- Carries a small solenoid air valve on the warm side of a glue gun and keeps the heat from it.
- Datum: needle axis at the front end of the aluminium cylinder; y rearward, z up.
- Cylinder side: flat for z ±16, sloping away above; about 50 °C. The cylinder ends at y 67; the blocks before and behind it carry the same side on. M3 threads at y, z (4.5, -11.5), (38, 11.5) and (62, 11.5); a 4 mm pin at (4.5, 11.5), standing 3 mm proud.
- Valve: flat back from y 12.5 to 73 and z 3.5 to 34, held by two M3 screws from outside at (22, 28.5) and (59, 28.5).
- An oil drain plug, 15 mm in diameter, at (20.5, 0) must stay free to come out. Its head lies 0.3 mm below the flat, in a recess 26 mm wide and 4 mm deep; its thread is 5 mm long.
- The robot shakes valve and fittings, about 0.15 kg.
- 400 a year.

Heat and a light load point to plastic. Acetal sheet, 5 mm thick, mills cleanly and is stiff enough for 0.15 kg. Under the valve the plate touches the body only on the flat, at most 60 x 12.5 mm, so at 30 K difference no more than about 1.4 W gets through that contact. Above that the side slopes away and leaves air. But two steel screws sit under the valve, and with their heads flush against its back they would carry up to 45 W/mK x 5 mm² x 30 K / 5 mm = 1.35 W each, 2.7 W together. So their countersinks are 7.7 mm across, where flush heads would need 6.7 mm, and the heads lie 0.5 mm clear of the valve. Through that air each head passes only about 0.03 W/mK x 35 mm² x 30 K / 0.5 mm = 0.06 W.

The two fixing screws under the valve are countersunk so that it lies flat; the third, clear of the valve, has a plain hole. The pin enters a blind hole with 0.1 mm of play and holds the plate if the screws slip.

M3 threads cut in acetal would strip, so brass inserts go in from the back, in 4 mm holes 4 mm deep. The valve's screws pull them against the last 1 mm of plate and cannot draw them out.

The lower edge steps up to z 9 between y 9.5 and 31.5, which clears the top of the drain plug by 1.5 mm. The valve reaches 4 mm below that top, so the plug is unscrewed by 5 mm and then slid down from behind it. The plate's 5 mm leave 0.3 mm for this, so it must not be thinner. The front lobe reaches down past the third screw.

The part in OpenSCAD (millimetres):

```openscad
/*
Insulating plate, lying on its cylinder side: x rearward, y up, z away from the cylinder.

Its origin is at y -19, z -16.5 from the brief's datum. The places below count from the gun's front and mounting faces:
78 more in y and 32.5 more in z than in the brief.
*/

$fn = 96;

BODY = 65;
DOWEL_D = 4;
PLATE_T = 5;
PLATE_Y = 59;
PLATE_LOBE_Y = 87.5;
PLATE_LOBE_Z = 16;
PLATE_END = 151;
PLATE_Z = 36;
PLATE_R = 3.5;
PLATE_NOTCH_Y = 109.5;  // lets the drain plug out from behind the valve
PLATE_NOTCH_Z = 41.5;
PLATE_SCREW = [82.5, 21];
PLATE_DOWEL = [82.5, 44];
PLATE_SUNK = [[116, 44], [140, 44]];
PLATE_DOWEL_IN = 3;
M3_HOLE = 3.4;
M3_SINK = 6.72;
INSERT_D = 4;
INSERT_L = 4;
HEAD_GAP = 0.5;  // from the sunk steel heads to the valve, so that they carry no heat into it
VALVE_SCREWS = [[100, 61], [137, 61]];
eps = 0.01;

// The plate's outline, from the gun's front and mounting faces: [y, z], anticlockwise
plate_corners = [
    [PLATE_Y, PLATE_LOBE_Z],
    [PLATE_LOBE_Y, PLATE_LOBE_Z],
    [PLATE_LOBE_Y, PLATE_NOTCH_Z],
    [PLATE_NOTCH_Y, PLATE_NOTCH_Z],
    [PLATE_NOTCH_Y, PLATE_Z],
    [PLATE_END, PLATE_Z],
    [PLATE_END, BODY],
    [PLATE_Y, BODY]
];

module on_plate(points) {
    for (at = points)
        translate([at[0] - PLATE_Y, at[1] - PLATE_LOBE_Z, 0])
            children();
}

// A hole up from the underside
module hole(d, depth) {
    translate([0, 0, -eps])
        cylinder(d = d, h = depth + eps);
}

// A 45 degree countersink in the top face
module sink(d, mouth) {
    translate([0, 0, PLATE_T - mouth])
        cylinder(r1 = d / 2, r2 = d / 2 + mouth + eps, h = mouth + eps);
}

difference() {
    linear_extrude(PLATE_T)
        // Rounds the notch's two inner corners
        offset(r = -PLATE_R) offset(delta = PLATE_R)
            translate([-PLATE_Y, -PLATE_LOBE_Z])
                polygon(plate_corners);

    on_plate([PLATE_SCREW])
        hole(M3_HOLE, PLATE_T + eps);

    // Under the valve: two countersunk screws and two brass inserts
    on_plate(PLATE_SUNK) {
        hole(M3_HOLE, PLATE_T + eps);
        sink(M3_HOLE, (M3_SINK - M3_HOLE) / 2 + HEAD_GAP);
    }
    on_plate(VALVE_SCREWS) {
        hole(INSERT_D, INSERT_L);
        hole(M3_HOLE, PLATE_T + eps);
    }

    on_plate([PLATE_DOWEL])
        hole(DOWEL_D + 0.1, PLATE_DOWEL_IN + 0.5);
}
```
